At the top of a toy's battery bay each of two AAA cells needs its own contact, which carries 0.4 A, or 1.1 A at stall, out to a wire or fuse leg behind the bay. From the cell's axis at the bay's end wall, the bay's side wall is 5.5 mm to one side and the neighbouring contact's cell axis 12 mm to the other. Lips leave a 0.6 mm slot along the end wall. The floor lies 5.3 mm behind the axis, is 1.5 mm thick, and has a 3 x 1 mm opening against the end wall. The end wall is 1.5 mm thick too, and is cut back 0.4 x 0.4 mm at the opening's rear edge to clear a bend. The same part must serve a plus pole and a minus end, where a coil spring of 5 mm inside diameter presses with about 4 N. A 0.5 mm fuse leg or a thin stranded wire is joined to it. Make 200,000 a year for damp surroundings.

One shape for both poles means one die and no mix-ups at the bench. I stamp it from 0.4 mm brass and plate it with nickel, which resists damp and takes solder.

The plate is 10.6 mm wide. That leaves 0.2 mm to the side wall and 1.4 mm between neighbours, room for a dividing wall. A 0.8 mm dimple touches the plus pole; at the minus end its 5 mm foot centres the spring.

The lug is 2.6 mm wide, goes through the floor and folds over behind it, so folding both fixes the part and presents the solder face. It reaches 4.6 mm from the contact's back, long enough for a fuse leg to lie across it. A 0.8 mm hole takes the bare end of a wire, which holds it still while it is soldered.

CAD program (CadQuery, mm):

```python
"""Terminal. The origin is on the cell's axis at the bay's end wall; +z points down into the bay, and +y to its floor. CELL_Y and BAY_FLOOR are levels in the toy."""

import cadquery as cq

WALL = 1.5
CELL_Y = -10.3
BAY_FLOOR = -5
CONTACT_T = 0.4
CONTACT_W = 10.6
CONTACT_H = 10.4
DIMPLE_D, DIMPLE_H = 3.4, 0.8
LUG_W, LUG_BEND_R, LUG_HOLE_D = 2.6, 0.4, 0.8  # lugs pass the bay's floor and are folded over behind it
TERMINAL_FOLD = 4.6
LUG_HOLE_AT = 3.3

FLOOR_BACK = BAY_FLOOR + WALL - CELL_Y  # from the cells' axes


def make_terminal():
    """A contact with a dimple at its cell, which meets a plus pole or centres a spring; a terminal's lug has a solder hole"""
    y, bend = BAY_FLOOR - CELL_Y, FLOOR_BACK - LUG_BEND_R
    plate = (
        cq.Workplane("XY")
        .center(0, y - CONTACT_H / 2)
        .rect(CONTACT_W, CONTACT_H)
        .extrude(CONTACT_T)
        .edges("|Z and <Y").fillet(1)
        .edges("|Z and >Y").fillet(0.6)
    )
    lug = (
        cq.Workplane("YZ")
        .moveTo(y, 0)
        .lineTo(bend, 0)
        .tangentArcPoint((FLOOR_BACK, -LUG_BEND_R), relative=False)
        .lineTo(FLOOR_BACK, -TERMINAL_FOLD)
        .lineTo(FLOOR_BACK + CONTACT_T, -TERMINAL_FOLD)
        .lineTo(FLOOR_BACK + CONTACT_T, -LUG_BEND_R)
        .tangentArcPoint((bend, CONTACT_T), relative=False)
        .lineTo(y, CONTACT_T)
        .close()
        .extrude(LUG_W / 2, both=True)
        .edges("|Y and <Z").fillet(0.6)
    )
    hole = (
        cq.Workplane("XZ", origin=(0, FLOOR_BACK + CONTACT_T, -LUG_HOLE_AT))
        .circle(LUG_HOLE_D / 2)
        .extrude(CONTACT_T)
    )
    roots = cq.selectors.BoxSelector(
        (-LUG_W / 2 - 0.1, y - 0.1, -0.1), (LUG_W / 2 + 0.1, y + 0.1, CONTACT_T + 0.1)
    )
    dimple = cq.Workplane(obj=cq.Solid.makeCone(DIMPLE_D / 2 + DIMPLE_H, DIMPLE_D / 2, DIMPLE_H))
    return (
        plate.union(lug.cut(hole))
        .edges("|Z").edges(roots).fillet(0.2)
        .union(dimple.translate((0, 0, CONTACT_T)))
        .cut(dimple)
    )


result = make_terminal()
```
